When the rider draws a shifter's lever back, a pin on the lever's arm lifts the holding pawl and then ends the stroke. The arm is 2 mm thick, with a 3.2 mm hole 13.4 mm from the lever's axis; heights count up from its top face. A fixed steel plate lies from 0.7 to 2.7 mm. After 15° its edge stands 2.2 mm from the pin's centre, and there it must stop the pin. The pawl lies from 2.9 to 4.9 mm and is pushed aside by a pin of about 3 mm. A spool's rim turns overhead at 7.4 mm. The rider may pull with 50 N, 60 mm from the axis. The shop needs 300,000 a year.

Pushing and stopping happen at different heights, so the pin has two diameters. It is 16MnCr5, cold-headed and case-hardened because the pawl slides on it, with a soft tail that is riveted over under the arm.

The 4.4 mm collar is the stop: its 2.2 mm radius meets the plate's edge at 15°. It is 2.4 mm high, so it covers 1.7 mm of the plate's thickness and ends 0.5 mm below the pawl. The 3.05 mm journal above it pushes the pawl. It rises to 5.4 mm, 0.5 mm past the pawl's far face, and stays 2 mm under the rim.

At the stop, 50 N at 60 mm becomes 50 × 60 / 13.4 = 224 N on the collar. That acts about 1.55 mm above the arm and bends the 3.2 mm neck to about 110 MPa.

The model, in CadQuery:

```python
"""Release pin."""

import cadquery as cq

SEAM, END_PLAY, RUN_PLAY = 29.5, 0.2, 0.15
SHEET = 2
SPOOL_Z = SEAM
PAWL_Z = SEAM - SHEET
LOWER_TOP = PAWL_Z - END_PLAY
LOWER_Z = LOWER_TOP - SHEET
SHIM_T = 0.5
ARM_Z = LOWER_Z - SHIM_T - END_PLAY - SHEET
ARM_TOP = ARM_Z + SHEET
PIN_HOLE = 3.2
COLLAR_D = 4.4
RIVET_HEAD_D = 4.6
RIVET_HEAD_H = 0.8
JOURNAL = PIN_HOLE - RUN_PLAY
RELEASE_PIN = SHEET, COLLAR_D, PAWL_Z - ARM_TOP - 0.5, SPOOL_Z - ARM_TOP + 0.5


def turned(*profile):
    """A solid about z through (radius, z), closed on the axis."""
    return (
        cq.Workplane("XZ")
        .polyline([(0, profile[0][1]), *profile, (0, profile[-1][1])])
        .close()
        .revolve(360, (0, 0, 0), (0, 1, 0))
    )


def rivet(t):
    """A pin's tail, as it is set behind a sheet of that thickness."""
    return [(RIVET_HEAD_D / 2 - 0.5, -t - RIVET_HEAD_H), (RIVET_HEAD_D / 2, -t), (PIN_HOLE / 2, -t), (PIN_HOLE / 2, 0)]


def pin_profile(d, collar, length):
    """A pin from its shoulder at z = 0: collar, then journal."""
    return [(d / 2, 0), (d / 2, collar), (JOURNAL / 2, collar), (JOURNAL / 2, length - 0.3), (JOURNAL / 2 - 0.3, length)]


sizes = RELEASE_PIN

result = turned(*rivet(sizes[0]), *pin_profile(*sizes[1:]))
```
